In a roughness tester's drive, the slide runs on one shaft and is kept from rolling by a second, a hardened 3 mm shaft pinched between a sprung pad above and this part below. The part also clamps a spring leaf, 0.2 mm thick, to a 10 mm long seat under the slide: the leaf lies 4.3 to 11.3 mm beside the second shaft's axis, its lower face is level with that shaft's underside, it bends freely ahead of the seat, and the slide has M1.6 threads 6.8 mm beside the axis, 2.5 and 7.5 mm behind the seat's front edge. The leaf brings a moment of up to 34 N mm and a jammed feed screw about 1 N at the shaft; there is 3.5 mm free below the shaft and 2.7 mm beyond its axis, and we build 1,200 drives a year with one each.

The leaf's lower face and the shaft's underside are level, so one flat plate can clamp the first and run under the second. It is laser cut from 1 mm phosphor bronze, which slides well on hardened steel, and tumbled to take off the burrs.

Along the shaft it measures 10 mm, the full length of the seat. Its front edge ends with the seat, so the leaf always bends from the same line. Across, it is 12.8 mm, from the leaf's far edge to 1.5 mm beyond the shaft's axis.

Between leaf and shaft it overhangs by 4.3 mm, but the shaft presses it down, away from the leaf, so the lever counts from the screws, 6.8 mm from the shaft's axis. Under 1 N it bends at most 1 x 6.8³/(3 x 110,000 x 10 x 1³/12) = 0.0011 mm, so it adds practically no roll.

Two 1.8 mm holes take the M1.6 screws. The 1 mm thickness leaves 2.5 mm below for their heads.

The model, in build123d:

```python
"""Support plate, drawn in its place in the drive.

x runs rearward from the drive's front (the seat's front edge is at 56), y from
its middle (the second shaft's axis is at -7.8), z up from its sole (the leaf's
lower face and the shaft's underside are at 4.5).
"""

from build123d import *

SHAFT_D = 3
SHAFT_Y = 7.8
MOUNT_X, MOUNT_Z = (56, 66), (4.7, 8.5)
UNDER_SCREWS, OVER_SCREWS = [[(x, y) for x in (58.5, 63.5)] for y in (-1, 3.4)]
LEAF_T = 0.2
SKID_SPRING_W = 7
SUPPORT_T = 1
SMALL_CLEAR = 1.8
BOND = 0.05  # play of bonded seats
PIVOT_PIN = (0.8, 3)
CUT = Mode.SUBTRACT


def corners(x, y):
    return [(x[0], y[0]), (x[1], y[0]), (x[1], y[1]), (x[0], y[1])]


x = MOUNT_X
y = (-SHAFT_Y - SHAFT_D / 2, SKID_SPRING_W / 2)
z = MOUNT_Z[0] - LEAF_T - SUPPORT_T
thick = SUPPORT_T
holes = UNDER_SCREWS
pins = ()

with BuildPart() as piece:
    with BuildSketch(Plane.XY.offset(z)) as blank:
        Polygon(*corners(x, y), align=None)
        fillet(blank.vertices(), 0.5)
        with Locations(holes):
            Circle(SMALL_CLEAR / 2, mode=CUT)
        for place in pins:
            with Locations(place):
                Circle(PIVOT_PIN[0] / 2 + BOND, mode=CUT)
    extrude(amount=thick)

result = piece.part
```
